A side brush under a floor robot is turned by a flat gearmotor. This part is the last gear and carries the brush. Datum: brush axis, z from the motor's face toward the floor.

- Driver: 14 teeth, module 0.6, 20 degrees, shift +0.3, at 21 mm centres, z = 8.7 to 13.3. The brush turns at a quarter of its speed, 160 rpm.
- Case: a seat 6.3 to 6.4 mm across, open at z = 9.1, floor at 1.8.
- Lid: a bearing tube from z = 13.5 to 24.2, its bore tapering from 7.6 to 7.35 mm.
- The gear space has a radius of 17.9 mm.
- Brush hub: hexagonal socket, 5.6 mm across flats, z = 27.7 to 32.1, with a 3.2 mm hole through its end. Owners replace the brush.
- Jam torque 0.12 N m. Hair and dust outside, grease inside.
- 200,000 a year.

A quarter of the speed from 14 teeth means 56 teeth. I mould gear, shaft and hexagon as one acetal piece, so there is no separate spindle to press in and no joint to slip in a jam.

The shaft is 7 mm at its outer end and tapers by 0.6 degrees a side, as the lid's tube does, so the play stays even along the bearing. A 6 mm journal, 4 mm long, steadies the other end in the case. The teeth are 4 mm wide. In a jam they carry 120 / 16.8 = 7.1 N, which is 7.1 / (4 x 0.6 x 0.28) = 11 MPa.

The brush hub stops on the shaft's shoulder and is driven by a 5.5 mm hexagon. A blind 2.3 mm hole in its end takes one 2.9 mm thread-forming screw, so the owner changes the brush with a screwdriver. Round that screw the torque makes about 4 MPa.

A core pin hollows the shaft from the gear's end, and a 2 mm recess lightens the wheel. Both keep thick sections from sinking.

The part in CadQuery (millimetres):

```python
"""Brush gear."""

import math
import cadquery as cq

THIN = 1.5
RIB_DRAFT = 0.6
BIG_PILOT = 2.3
SHIFT = 0.3
BACKLASH = 0.12
BRUSH_GEAR = (0.6, 56)
THIRD_W = (2.8, 9.3, 13.3)
HUB_Z = 61.2
BRUSH_CASE_Z, BRUSH_SHAFT_D, BRUSH_HEX = 33.5, 7, 5.5


def polar(r, angle):
    return r * math.cos(math.radians(angle)), r * math.sin(math.radians(angle))


def tan(angle):
    return math.tan(math.radians(angle))


def regular(sides, across_flats):
    return [polar(across_flats / 2 / math.cos(math.pi / sides), (k + 0.5) * 360 / sides) for k in range(sides)]


def turned(profile):
    """A profile of (radius, z) points revolved about the z axis."""
    return cq.Workplane("XZ").polyline(profile).close().revolve(360, (0, 0), (0, 1))


def peg(d, root, tip, draft=RIB_DRAFT):
    """A round post or core pin, d across at its tip."""
    return turned([(0, root), (d / 2 + abs(tip - root) * tan(draft), root), (d / 2, tip), (0, tip)])


def pilot(mouth, floor, d):
    """The cored hole of a thread-forming screw or a bush, with its lead-in."""
    way = math.copysign(1, floor - mouth)
    return turned([(0, mouth - way * 0.3), (d / 2 + 0.35, mouth - way * 0.3), (d / 2 + 0.35, mouth), (d / 2, mouth + way * 0.4),
                   (d / 2 - abs(floor - mouth) * tan(0.52), floor), (0, floor)])


def teeth(gear, shift, z0, z1):
    """An involute wheel of 20 degrees from z0 to z1, its first tooth on +x."""
    m, z = gear
    pitch, root, tip = m * z / 2, m * (z / 2 - 1.25 + shift), m * (z / 2 + 1 + shift)
    middle = pitch + m * shift
    base = pitch * math.cos(math.radians(20))

    def involute(r):
        return math.sqrt((r / base) ** 2 - 1) - math.acos(base / r)

    def at(r, way, k):
        half = (math.pi / 2 + 2 * shift * tan(20) - BACKLASH) / z + involute(pitch) - involute(max(r, base))
        return polar(r, k * 360 / z + way * math.degrees(half))

    wheel = cq.Workplane("XY", origin=(0, 0, z0)).moveTo(*at(root, -1, 0))
    for k in range(z):
        if k:
            wheel = wheel.lineTo(*at(root, -1, k))
        wheel = (
            wheel.threePointArc(at(middle, -1, k), at(tip, -1, k))
            .lineTo(*at(tip, 1, k))
            .threePointArc(at(middle, 1, k), at(root, 1, k))
        )
    return wheel.close().extrude(z1 - z0)


def tip_r(gear):
    return gear[0] * (gear[1] / 2 + 1)


def web(gear, hub_d, face, floor):
    """The recess between a wheel's hub and its rim."""
    r, lean = tip_r(gear) - 2.6 * gear[0] - THIN, abs(floor - face) * tan(3)
    return turned([(hub_d / 2, face), (r, face), (r - lean, floor), (hub_d / 2 + lean, floor)])


HEX_Z = HUB_Z + 4.4  # end of the brush shaft's hexagon

low, high = THIRD_W[1:]
shoulder, end = HUB_Z - BRUSH_CASE_Z, HEX_Z - BRUSH_CASE_Z

hexagon = (
    cq.Workplane("XY", origin=(0, 0, shoulder))
    .polyline(regular(6, BRUSH_HEX))
    .close()
    .extrude(end - shoulder, taper=RIB_DRAFT)
)

result = (
    teeth(BRUSH_GEAR, -SHIFT, low, high)
    .union(peg(6, low, low - 4))
    .union(peg(BRUSH_SHAFT_D, high, shoulder))
    .union(hexagon)
    .cut(web(BRUSH_GEAR, 8.6, low, low + 2))
    .cut(peg(2.8, low - 5, end - 11))
    .cut(pilot(end, end - 9.5, BIG_PILOT))
)
```
